A setter needs to change the height of one crimping punch by hand, in steps of 0.05 mm. The part wanted is the adjuster that he turns.

It runs on an upright post threaded M12 × 1. Two hardened pins, 3 mm thick with end faces of 2.4 mm, stand 9.7 mm from the post's axis and carry the punch's force up against the adjuster. Their tips are the datum for height.

The tool's ram ends 1 mm below the tips, and another dial begins 7 mm above them. The post's full thread ends 5 mm above them. A spring plunger points at the post, 3 mm above the tips. Its face is 22.2 mm from the axis; its 2.5 mm ball stands out 0.8 mm and presses with 10 N.

Allow 5 kN for this punch, a quarter of the press's 20 kN; that share is an estimate to be tested. Light oil is present. Quantity: 120 a year.

With a 1 mm pitch, a step of 0.05 mm is a twentieth of a turn. So the adjuster is a round nut with 20 notches in its rim, and the plunger's ball clicks into each.

The disc is 44 mm across, which brings the rim within 0.2 mm of the plunger's face. The notches are 0.6 mm deep, just as far as the ball then reaches. They run through the full thickness, so the ball stays in its notch while the disc climbs or sinks.

At 6 mm thick it has 1 mm to move either way between the ram and the dial above. Five turns of thread carry the 5 kN, or four when the disc is at its highest.

The underside is plain where the pins slide round on it. Each pin presses with 2,500 / 4.5 = 550 MPa, very locally. C45 should bear that, but the face must be checked for marks in the crimping tests.

The disc is turned and tapped on the bar's end, notched on the mill, parted off and nickel-plated.

The model, in CadQuery:

```python
"""Insulation dial."""

import math
import cadquery as cq


def polar(radius, degrees, u=0, v=0):
    return u + radius * math.cos(math.radians(degrees)), v + radius * math.sin(math.radians(degrees))


DIAL = (44, 6)
POST_THREAD = (12, 1)
DIAL_NOTCH = 3
DIAL_STEPS = 20
DIAL_NOTCHES = [polar(DIAL[0] / 2 + 0.9, 360 * k / DIAL_STEPS) for k in range(DIAL_STEPS)]


def dial_disc():
    radius, height, edge = DIAL[0] / 2, DIAL[1], 0.6
    disc = (
        cq.Workplane("XZ")
        .polyline([
            (POST_THREAD[0] / 2, 0),
            (radius - edge, 0),
            (radius, edge),
            (radius, height - edge),
            (radius - edge, height),
            (POST_THREAD[0] / 2, height),
        ])
        .close()
        .revolve(360, (0, 0), (0, 1))
    )
    notches = (
        cq.Workplane("XY")
        .pushPoints(DIAL_NOTCHES)
        .cylinder(height, DIAL_NOTCH / 2, centered=(True, True, False), combine=False)
    )
    return disc.cut(notches)


result = dial_disc()  # its bore is M12 x 1
```
